- This housing holds a robot arm's shoulder actuator and carries the upper-arm tube at right angles to it.
- Datum: the joint axis and the housing's front face; depths run rearward.
- Actuator: Ø80, slid in from the rear. Its fixed front ring lies at depth 4 mm, with eight M3 threads on Ø71, the first 22.5° from the tube's direction, and a 3 mm dowel opposite the tube. Its Ø60 output hub turns inside that ring and must be reached from the front. A Ø83.5 flange turns with the hub, 0.5 mm in front of the housing.
- Rear: a cap with a Ø85.4 rim closes the housing at depth 110.
- Tube: Ø64, its axis at depth 62, entering 14 mm from an end face 56.5 mm off the joint axis. It has eight radial M3 threads 4 mm inside that face, and, midway between two of them, a 3 mm dowel standing 3 mm proud toward the rear.
- A 7.8 mm wide rubber band, 2.4 mm thick, covers the screws.
- A cable harness passes from actuator to tube.
- Zero mark: the base housing, in front of this one, has a mark that lies opposite the tube when the arm is at zero. A mark beside this housing's front face must then line up with it.
- Load: 56 N m held, 99 N m in an emergency stop.
- 200 a year, indoors.

Two bores must meet at right angles inside a thin shell. From solid, most of the metal would become chips, so this is a sand casting in A356, bored and faced where it mates.

The barrel is Ø87 outside and Ø80 inside. Its 3.5 mm wall narrows to 2.7 mm at the cap. A 4 mm front lip with a Ø61 opening clears the turning hub by 0.5 mm and takes the eight countersunk screws. At 99 N m each carries 99 / (8 × 0.0355) = 350 N.

The Ø76 branch is turned down to a Ø71 neck, 8 mm long, so that the band lies nearly flush. Its socket is Ø64 × 14, and a Ø56 way behind it lets the harness through and leaves a 4 mm ledge for the tube's end. The worst radial screw takes 4 × 99 / (8 × 0.064) = 770 N. A slot 6 mm long, open at the neck's end, receives the tube's dowel and sets the angle. A 2 mm radius blends branch and barrel.

The barrel's zero mark, Ø1.5 × 0.3 and 3 mm behind the front face, lies opposite the tube, where it meets its mate on the base housing.

The part in CadQuery (millimetres):

```python
"""Shoulder housing."""

from math import radians, tan
import cadquery as cq

CLEAR = {3: 3.4}  # ISO 273 medium
SUNK_HEAD = 2.24  # ISO 10642 head, in diameters
LEAD_IN = 0.5
PRESS = 0.03
DOWEL_D = 3
NECK_L = 8
SOCKET_L = 14
SEAM_SCREWS = 8
SEAM_SINK = 0.15
MARK_D, MARK_DEEP, MARK_BACK = 1.5, 0.3, 2  # zero marks
SEAM_SLOT_L = 6
TAPER, BLEND_R = 0.8, 2  # the barrel narrows by TAPER a side toward its cap
LIP_T = 4

body, face, tail, cap = 87, 62, 60, 12
shoulder, bore, hub = 48.5, 80, 60
length = face + tail - cap
bolt_r = bore / 2 - 4.5
branch_d, neck_d, spigot_d, way_d = 76, 71, 64, 56


def turned(outside, inside=()):
    """A turned piece. Corners are (diameter, z), both lists from the +z end."""
    corners = [*outside, *reversed(inside or [(0, outside[0][1]), (0, outside[-1][1])])]
    return cq.Workplane("XZ").polyline([(d / 2, z) for d, z in corners]).close().revolve(360, (0, 0), (0, 1))


def radial(r, z, angle):
    """A place on a cylinder that looks outward."""
    return cq.Location((0, 0, 0), (0, 0, 1), angle) * cq.Location((r, 0, z), (0, 1, 0), 90)


def cut(part, cutter, places):
    for place in places:
        part = part.cut(cutter.val().moved(place))
    return part


def point_of(d):
    return d / 2 / tan(radians(70))  # a 140 degree drill


def drilled(d, depth):
    return turned([(d, 1), (d, -depth)], [(0, 1), (0, -depth - point_of(d))])


def countersunk(m, depth):
    head = SUNK_HEAD * m
    return turned([(head + 0.6, 0.3), (CLEAR[m], (CLEAR[m] - head) / 2), (CLEAR[m], -depth)])


# On the end face of the housing's neck, looking out of it
neck = cq.Plane(origin=(shoulder + NECK_L, 0, -face), xDir=(0, 0, -1), normal=(1, 0, 0))

# The outside of the housing: a barrel and a branch, blended
barrel = turned([(body, 0), (body, -face - 14), (body - 2 * TAPER, -length)]).rotate((0, 0, 0), (0, 0, 1), 180)
branch = cq.Workplane(neck).circle(branch_d / 2).extrude(-(shoulder + NECK_L))
part = (
    barrel.union(branch)
    .edges()
    .filter(lambda e: e.geomType() not in ("CIRCLE", "LINE"))
    .fillet(BLEND_R)
)
part = part.faces(">Z").edges().chamfer(1)

# The bores of the barrel and the branch
part = part.cut(
    turned(
        [
            (hub + 2, 0),
            (hub + 1, -LEAD_IN),
            (hub + 1, -LIP_T),
            (bore, -LIP_T),
            (bore, LEAD_IN - length),
            (bore + 2 * LEAD_IN, -length),
        ]
    )
)
part = part.cut(cq.Workplane(neck).circle(way_d / 2).extrude(-(shoulder + NECK_L)))

# All that is cut from a plain branch to make its neck
socket = turned([(spigot_d + 2 * LEAD_IN, 0), (spigot_d, -LEAD_IN), (spigot_d, -SOCKET_L)])
collar = turned(
    [(branch_d + 4, 0), (branch_d + 4, -NECK_L)],
    [(neck_d - 0.6, 0), (neck_d, -0.3), (neck_d, -NECK_L)],
)
part = cut(part, socket, [neck.location])
part = cut(part, collar, [neck.location])

# Takes the spigot's dowel
part = part.cut(
    cq.Workplane(neck).center(neck_d / 2, 0).rect(12, DOWEL_D + PRESS).extrude(-SEAM_SLOT_L)
)

seam_places = [
    neck.location * radial(neck_d / 2 - SEAM_SINK, -NECK_L / 2, 360 * (k + 0.5) / SEAM_SCREWS)
    for k in range(SEAM_SCREWS)
]
part = cut(part, countersunk(3, 4), seam_places)

# Flange screws and dowel
part = (
    part.faces(">Z")
    .workplane(origin=(0, 0, 0))
    .polarArray(bolt_r, 22.5, 360, 8)
    .cskHole(CLEAR[3], SUNK_HEAD * 3, 90, LIP_T + 1)
)
part = (
    part.faces(">Z")
    .workplane(origin=(0, 0, 0))
    .pushPoints([(-bolt_r, 0)])
    .hole(DOWEL_D + PRESS, LIP_T + 1)
)

# On the barrel, opposite the branch, and on the branch, toward the front
zero_marks = [
    radial(body / 2, -3, 180),
    neck.location * radial(branch_d / 2, -NECK_L - MARK_BACK, 180),
]
part = cut(part, drilled(MARK_D, MARK_DEEP), zero_marks)

result = part
```
